The lamp's wall end needs a round housing over its wiring, fixed on a wooden base. It is in view, indoors, and 3,000 a year are needed.

Datum is its centre, seen from the front. A 5 mm steel plate on 10 mm spacers supports the top from inside and carries the arm's load, so the top's underside is 15 mm above the wood. Three 4 mm screws pass through at 35 mm radius, at 10, 130 and 250 degrees. The hinge seat sits on top, with 3.5 mm rivets at (±11, 0).

At (-25, -16) goes a push switch with an M10 neck and a body 12 x 22 x 11 mm deep. At (25, -16) goes a cord grip for a 10 mm hole with flats 9 mm apart. Single mains wires run inside, so any metal needs an M3 earth stud, near (-7, 35). The base is 128 mm wide.

The inner plate takes the arm's moment, so the housing only has to cover, hold the small fittings and survive knocks. I draw it from a round blank of 1.2 mm DC01, a soft steel made for drawing, and zinc plate it.

It is 93 mm across and 16.2 mm high. That puts the screws, at 35 mm radius, on the flat of the top, which runs out to 42.5 mm. The top corner has an outside radius of 4 mm so the sheet flows without tearing. A narrow flange, 101 mm across, stiffens the open edge and gives it a flat foot on the wood.

The 11 mm switch body leaves 4 mm above the base. The holes are made after drawing, so they stay round and in place: 4.5 mm for the screws, 10.2 for the switch, 3.6 for the rivets and 3 for the pressed earth stud. The cord hole's two flats stop the grip turning. The skirt also has four 5 mm holes.

The part in CadQuery (millimetres):

```python
"""Cup."""

from math import cos, radians, sin
import cadquery as cq

M4_CLEAR = 4.5
CUP_D, CUP_FLANGE, CUP_DEEP, CUP_T, CUP_R, CUP_FOOT_R = 93, 101, 15, 1.2, 4, 2.4
CUP_H = CUP_DEEP + CUP_T
CUP_SCREW_R, CUP_SCREW_AT = 35, 10  # three screws, evenly spaced from this angle
CUP_ANGLES = [CUP_SCREW_AT + a for a in (0, 120, 240)]
CUP_SCREWS = [(CUP_SCREW_R * cos(radians(a)), CUP_SCREW_R * sin(radians(a))) for a in CUP_ANGLES]
SKIRT_HOLE, SKIRT_HOLE_Z = 5, 7
SWITCH_AT, BUSH_AT = (-25, -16), (25, -16)
SWITCH_NECK = 10
BUSH_HOLE = 10
BUSH_FLATS = 9
EARTH_AT = (-7, 35)
EARTH_D = 3
SEAT_RIVETS = 22
RIVET_D = 3.5
RIVET_PLAY = 0.1
RIVETS = [(s * SEAT_RIVETS / 2, 0) for s in (-1, 1)]


def flatted(d, flats):
    """A circle with two flats, which face y."""
    return cq.Sketch().circle(d / 2).rect(2 * d, flats, mode="i")


def cup_section(flange=CUP_FLANGE):
    inner_r, foot_r = CUP_R - CUP_T, CUP_FOOT_R + CUP_T
    return (
        cq.Workplane("XZ")
        .moveTo(0, CUP_DEEP)
        .lineTo(CUP_D / 2 - CUP_R, CUP_DEEP)
        .tangentArcPoint((inner_r, -inner_r))
        .lineTo(CUP_D / 2 - CUP_T, foot_r)
        .tangentArcPoint((foot_r, -foot_r))
        .lineTo(flange / 2, 0)
        .lineTo(flange / 2, CUP_T)
        .lineTo(CUP_D / 2 + CUP_FOOT_R, CUP_T)
        .tangentArcPoint((-CUP_FOOT_R, CUP_FOOT_R))
        .lineTo(CUP_D / 2, CUP_H - CUP_R)
        .tangentArcPoint((-CUP_R, CUP_R))
        .lineTo(0, CUP_H)
        .close()
    )


cup = (
    cup_section()
    .revolve(360, (0, 0), (0, 1))
    .faces(">Z")
    .workplane(origin=(0, 0, CUP_H))
    .pushPoints(CUP_SCREWS)
    .hole(M4_CLEAR)
    .pushPoints([SWITCH_AT])
    .hole(SWITCH_NECK + 0.2)
    .pushPoints([EARTH_AT])
    .hole(EARTH_D)
    .pushPoints(RIVETS)
    .hole(RIVET_D + RIVET_PLAY)
)
cup = cup.cut(cq.Workplane("XY").center(*BUSH_AT).placeSketch(flatted(BUSH_HOLE, BUSH_FLATS)).extrude(CUP_H))
for plane in ("YZ", "XZ"):
    cup = cup.cut(cq.Workplane(plane).center(0, SKIRT_HOLE_Z).circle(SKIRT_HOLE / 2).extrude(CUP_FLANGE / 2, both=True))

result = cup
```
